- Holds an exchangeable tooth plate on its jaw, inside the core of a paper roll.
- Stack under the head: 11 mm of plates, the first 8 with 6.6 mm clearance holes, and a hardened stainless M6 nut set in the last, whose thread lies 10.1 to 15 mm from the head's seat.
- Room for the head: the core's wall is about 4.4 mm above the seat, 6 mm from the screw's axis, before the teeth bite in.
- Dowels take the roll's pull; this screw only keeps the plates together.
- The customer must be able to undo it on site with a plain screwdriver.
- Paper dust, no grease.
- 240 a year.

The head is the tight spot. With 4.4 mm to the core's wall and teeth still to sink in, I make it 2.5 mm high, lower than a standard cap head. It spreads to 12 mm, so it bears well around the 6.6 mm hole. A slot 1.5 wide and 1.2 deep takes the screwdriver.

The shank is 16 mm long and comes out 1 mm beyond the nut, so every turn of the nut is used. Just under the head the shank is relieved to 4.6 mm for 2 mm; the thread then ends cleanly and the head pulls down flat.

303 turns easily, and against a hardened nut it is less likely to seize than like on like. It is turned from bar, and the slot is milled afterwards.

The part in OpenSCAD (millimetres):

```openscad
// Knob screw. M6, with a flat slotted head that clears the core. It only keeps the teeth on their dowels

$fn = 96;

eps = 0.01;

lead_in = 0.5;
knob_screw_l = 16;
knob_screw_head_d = 12;
knob_screw_head_l = 2.5;
knob_screw_slot = 1.5;
knob_screw_slot_depth = 1.2;
knob_screw_relief_d = 4.6;
knob_screw_relief_l = 2;

head = knob_screw_head_d / 2;
relief = knob_screw_relief_d / 2;

// A turned piece, from its half section, (radius, z), revolved about z.
module turned(points) {
    rotate_extrude()
        polygon(points);
}

module screw() {
    difference() {
        turned([
            [0, knob_screw_l],
            [2.3, knob_screw_l],
            [3, knob_screw_l - 0.7],
            [3, knob_screw_relief_l],
            [relief, knob_screw_relief_l],
            [relief, 0],
            [head, 0],
            [head, lead_in - knob_screw_head_l],
            [head - lead_in, -knob_screw_head_l],
            [0, -knob_screw_head_l]
        ]);
        translate([-knob_screw_head_d, -knob_screw_slot / 2, -knob_screw_head_l - eps])
            cube([2 * knob_screw_head_d, knob_screw_slot, knob_screw_slot_depth + eps]);
    }
}

screw();
```
